This closes the main bay of a sewer crawler, carries its lifting plate and cools its electronics. Origin: on the deck plane, on the centreline; x to the rear, z up.

- Bay opening: x −61 to 56, 45 wide, corners 6.5. Deck 57 wide, with M3 threads at x −57, −2 and 53, y ±25.5.
- Neighbouring covers end at x −64.2 and 59.7. Their tongues, 2.4 high, reach in to −62.4 and 57.9 and must be held down against 92 N each.
- Lifting plate: lies flat at z 7, on two M3 screws at x −13 and 17, y 0; up to 350 N on the front one.
- Wires rise to z 3 over x −55 to −23 and 27 to 50, within y ±17.
- Five hot components, about 5 W together. Their tops are at z −13.2 (−17, ±12.5), −10.6 (1.5, −15), −12.1 (11.5, −15.5) and −12.7 (17.5, −15.5). Soft pads, 6 × 10 × 3, work at 2.2.

Air inside is at 1 bar, sewage outside. Weight is welcome. 200 a year.

Weight is wanted and heat must leave, so I mill the lid from brass, on two sides, and chrome plate it.

A 6 mm spigot enters the bay with a 1.5 mm O-ring round it. The seal is radial, so it does not depend on even screw tension. The fill lifts with 117 × 45 × 0.1 = 527 N and the neighbours' tongues with 184 N, about 120 N for each of six counterbored M3 screws. The lifting plate adds up to 350 N: if the middle two screws took it all, each would hold 120 + 175 = 295 N, which an M3 screw carries easily.

The two wire areas are hollowed to z 3.5. Between them the metal stays solid from the top to the spigot's end, so the lifting plate's threads are blind and cannot leak. The same block carries five 6 × 10 mm bosses, each ending 2.2 mm above its component, which squeezes the 3 mm pad by 0.8 mm.

Both ends are rebated 2.5 mm high, to hold the neighbours' tongues down with 0.1 mm of play. The long top edges have 6.5 mm chamfers.

The part in build123d (millimetres):

```python
"""Lid. The deck plane, z 0 in the brief, is at z = 97 here."""

from math import radians, tan
from typing import NamedTuple
from build123d import *

SIDES = (-1, 1)
RUN = 0.04
SLIP = 0.1
RAMP = tan(radians(20))  # the lead-in for an O-ring or a seal lip
PITCH = {2: 0.4, 2.5: 0.45, 3: 0.5, 4: 0.7, 5: 0.8, 8: 1, 12: 0.5, 16: 1.5}  # ISO 261; M12 x 0.5 is the S-mount of board lenses, M16 x 1.5 a cable gland's
CLEAR = {2: 2.2, 2.5: 2.7, 3: 3.4, 4: 4.5, 5: 5.5}  # ISO 273
GLAND = {1: (1.3, 0.75), 1.5: (2, 1.15), 2: (2.7, 1.5)}  # O-ring cord: width and depth of its groove
Z = Vector(0, 0, 1)
STANDING, HANGING = (Align.CENTER, Align.CENTER, Align.MIN), (Align.CENTER, Align.CENTER, Align.MAX)


class Holes(NamedTuple):
    """Like holes. up points out of the mouths; kind is drill, flat (a flat floor), sink, tap, ream, seat (bored) or ramp (a lead-in)."""
    name: str
    mouths: list
    up: Vector
    d: float
    depth: float
    kind: str = "drill"
    lead: float = 0.3  # chamfer at the mouth of a reamed or bored hole


def counterbored(name, mouths, up, m, d, seat, depth):
    return [Holes(name, mouths, up, d, seat, "flat"), Holes(name, [Vector(p) - up * seat for p in mouths], up, CLEAR[m], depth - seat)]


DECK = 97
DECK_HALF = 28.5
BAY_HALF = 22.5
BAY_R = 6.5
SPIGOT_L = 6
MAIN_BAY = (-61, 56)
LID_SCREWS = [(x, s * 25.5) for x in (-57, -2, 53) for s in SIDES]
BRACKET_TOP = 79
SPACER = 2
BOARD_T = 1.6
MAIN_BOARD = (-50, 55, 21.5, 6, BRACKET_TOP + SPACER)
HOT_PARTS = {"U4": (-17, -12.5, 1.2), "U5": (-17, 12.5, 1.2), "L2": (1.5, -15, 3.8), "D2": (11.5, -15.5, 2.3), "U10": (17.5, -15.5, 1.7)}  # x and y of the pad, height of the part
HEAT_PAD, HEAT_PAD_GAP = (6, 10, 3), 2.2
HEAT_BOSSES = [(x, y, MAIN_BOARD[4] + BOARD_T + height + HEAT_PAD_GAP) for x, y, height in HOT_PARTS.values()]
LID_X, LID_TOP, LID_EDGE, LID_SEAT, LID_END_CHAMFER = (-64, 59.5), 104, 97.5, 98.3, 1
LID_ROOMS, LID_CEILING, ROOM_HALF = ((-58, -20), (24, 53)), 100.5, 19
TONGUE_L, TONGUE_TOP = 1.8, 99.5
HOOK_SCREWS = [(-13, 0), (17, 0)]
LID_HOLES = [*counterbored("lid screws", [(*p, LID_TOP) for p in LID_SCREWS], Z, 3, 6.2, LID_TOP - LID_SEAT, LID_TOP - DECK),
             Holes("hook plate screws", [(*p, LID_TOP) for p in HOOK_SCREWS], Z, 3, 7, "tap")]


def level(z):
    return Plane.XY.offset(z)


def pad(start, end, half, corner, plane=Plane.XY):
    with BuildSketch(plane) as sketch:
        with Locations(((start + end) / 2, 0)):
            RectangleRounded(end - start, 2 * half, corner) if corner else Rectangle(end - start, 2 * half)
    return sketch.sketch


def cut(sketch, way):
    extrude(sketch, way.length, dir=way.normalized(), mode=Mode.SUBTRACT)


def grow(sketch, way):
    extrude(sketch, way.length, dir=way.normalized())


def drill(groups):
    for group in groups:
        with Locations(*(Plane(mouth, z_dir=group.up) for mouth in group.mouths)):
            if group.kind == "sink":
                Cone(0, group.d / 2, group.depth, align=HANGING, mode=Mode.SUBTRACT)
            elif group.kind == "ramp":
                Cone(group.d / 2 - RAMP * group.depth, group.d / 2 + RAMP * group.depth, 2 * group.depth, align=HANGING, mode=Mode.SUBTRACT)
            else:
                Cylinder(group.d / 2, group.depth, align=HANGING, mode=Mode.SUBTRACT)
            if group.kind in ("ream", "seat") and group.lead:
                Cone(group.d / 2 - group.lead, group.d / 2 + group.lead, 2 * group.lead, align=HANGING, mode=Mode.SUBTRACT)
            if group.kind == "ream":
                Cylinder(group.d / 2 - SLIP, group.depth + 0.6, align=HANGING, mode=Mode.SUBTRACT)
            if group.kind == "tap":
                Cylinder((group.d - PITCH[group.d]) / 2, group.depth + 2 * PITCH[group.d], align=HANGING, mode=Mode.SUBTRACT)


def bay(span, inset, z):
    return pad(span[0] + inset, span[1] - inset, BAY_HALF - inset, BAY_R - inset, level(z))


def spigot(span):
    """The plug under a cover, with the groove of its O-ring."""
    width, depth = GLAND[1.5]
    collar = (SPIGOT_L - width) / 2
    grow(bay(span, depth, DECK), -Z * SPIGOT_L)
    for top in (DECK, DECK - collar - width):
        grow(bay(span, RUN, top), -Z * collar)


def trim(planes):
    for plane in planes:
        split(bisect_by=plane, keep=Keep.BOTTOM)


with BuildPart() as piece:
    grow(pad(*LID_X, DECK_HALF, 0, level(DECK)), Z * (LID_TOP - DECK))
    chamfer(piece.edges().filter_by(Axis.X).group_by(Axis.Z)[-1], LID_TOP - LID_EDGE)
    trim([Plane((end, 0, LID_TOP - LID_END_CHAMFER), z_dir=(s, 0, 1)) for s, end in zip(SIDES, LID_X)])
    for end in LID_X:
        cut(pad(end - TONGUE_L, end + TONGUE_L, DECK_HALF, 0, level(DECK)), Z * (TONGUE_TOP - DECK))
    spigot(MAIN_BAY)
    for span in LID_ROOMS:
        cut(pad(*span, ROOM_HALF, BAY_R, level(LID_CEILING)), -Z * 10)
    for boss in HEAT_BOSSES:
        with Locations(boss):
            Box(*HEAT_PAD[:2], DECK - SPIGOT_L - boss[2], align=STANDING)
    drill(LID_HOLES)

result = piece.part
```
